Anodised aluminium sections of an underwater vehicle must be joined electrically, so that a few zincs protect them all. A small contact on the end plate has to touch the tube that slides over it.

- It is held by one M3 cap screw, head 5.5 mm across, on a flat plate square to the tube's axis. The plate is anodised, but left bare under the contact. The screw's centre lies 11.16 mm inside the bore's surface.
- The bore has a bare track from 10 to 26 mm behind the plate. Its radius is 89 mm, or 76.5 mm at one place.
- Contact force: 3 to 5 N, kept for years.
- The tube passes over the contact during assembly and must not catch it.
- Current: about 5 mA. Dry air that may turn damp.
- 500 a year.

A leaf spring does this in one piece. I cut a strip of phosphor bronze, 8 mm wide and 0.6 mm thick, deburr its edges, form it, and tin it against tarnish.

A flat foot takes the screw. From it an arm rises at 75° to a crest about 17 mm from the plate, in the middle of the bare track. Beyond the crest the strip turns back inward at 120°, which makes a ramp that the tube rides up.

The bends have a 1.5 mm inside radius, 2.5 times the thickness. After rounding, the free crest reaches 11.83 mm from the screw, against 11.16 mm to the bore. Because the flat strip meets a hollow surface, its edges touch first and it is pushed back by about 0.76 mm.

Foot and arm together yield about 0.18 mm per newton, so it presses with some 4 N. Stress beside the screw head is 4 x 17 / 0.48 = 142 MPa, low for spring bronze.

Forming alone doesn't hold 3 to 5 N: one degree at the lower bend moves the crest by 17 x 0.0175 = 0.3 mm, and the force by 1.7 N. A softer strip would forgive more, but it wouldn't clear the tube's seal seat, which is only 1 mm larger in radius than the bore. At 0.4 mm thick it yields 0.61 mm per newton and needs a push of 2.4 mm for 4 N, so its crest would scrape the seat at each assembly.

So I keep the stiff strip and have each finger set by gauge once it is screwed on, which also takes out the errors of foot, hole and screw. The fitter bends the arm until the free crest stands 0.55 to 0.70 mm beyond the bore's radius, a window of half a degree. The finger then presses with 3.6 to 4.5 N. The plate's play in the tube, 0.05 mm, shifts that by 0.3 N, and 0.01 mm in the strip's thickness by 5%, which makes 3.1 to 5.0 N at worst. At the 76.5 mm bore, plate and tube each sit in a third part with that play, so it counts twice; there the fitter keeps to 0.57 to 0.65 mm, a quarter of a degree, which makes 3.0 to 5.0 N. The strip's edges, which stand 0.09 mm further out than its middle, clear the seal seat by 1 - 0.70 - 0.09 = 0.21 mm if plate and tube are in line. But the crest passes the seat before the plate's rim enters it, so only the fitter's hand keeps them in line, and the crest may touch. The seat's anodising is harder than bronze, but a burr could still score it across the seals, which is why the edges are deburred.

The model, in CadQuery:

```python
"""Bond finger."""

from itertools import accumulate
from math import cos, radians, sin
import cadquery as cq

FINGER_T = 0.6
FINGER_W = 8
FINGER_BEND = 1.5
FINGER_HOLE = 3.2
FINGER_HEEL, FINGER_RUNS, FINGER_SLOPES = 4, (11, 18, 7), (0, 75, 120)  # foot, arm and ramp, from corner to corner; the arm is set by gauge once screwed on

FINGER_PATH = [
    *accumulate(
        [cq.Vector(run * cos(radians(slope)), 0, run * sin(radians(slope))) for run, slope in zip(FINGER_RUNS, FINGER_SLOPES)],
        initial=cq.Vector(-FINGER_HEEL, 0, FINGER_T / 2),
    )
]


def make_bond_finger():
    """Leaf spring that presses on a bare track in the tube's bore, behind the seals; x points outward, and the tube rides up its ramp."""
    path = cq.Wire.makePolygon(FINGER_PATH).fillet(FINGER_BEND + FINGER_T / 2)
    return (
        cq.Workplane("YZ", origin=FINGER_PATH[0].toTuple())
        .rect(FINGER_W, FINGER_T)
        .sweep(path)
        # the screw's hole
        .faces("<Z")
        .workplane(origin=(0, 0, 0))
        .hole(FINGER_HOLE, FINGER_T)
    )


result = make_bond_finger()
```
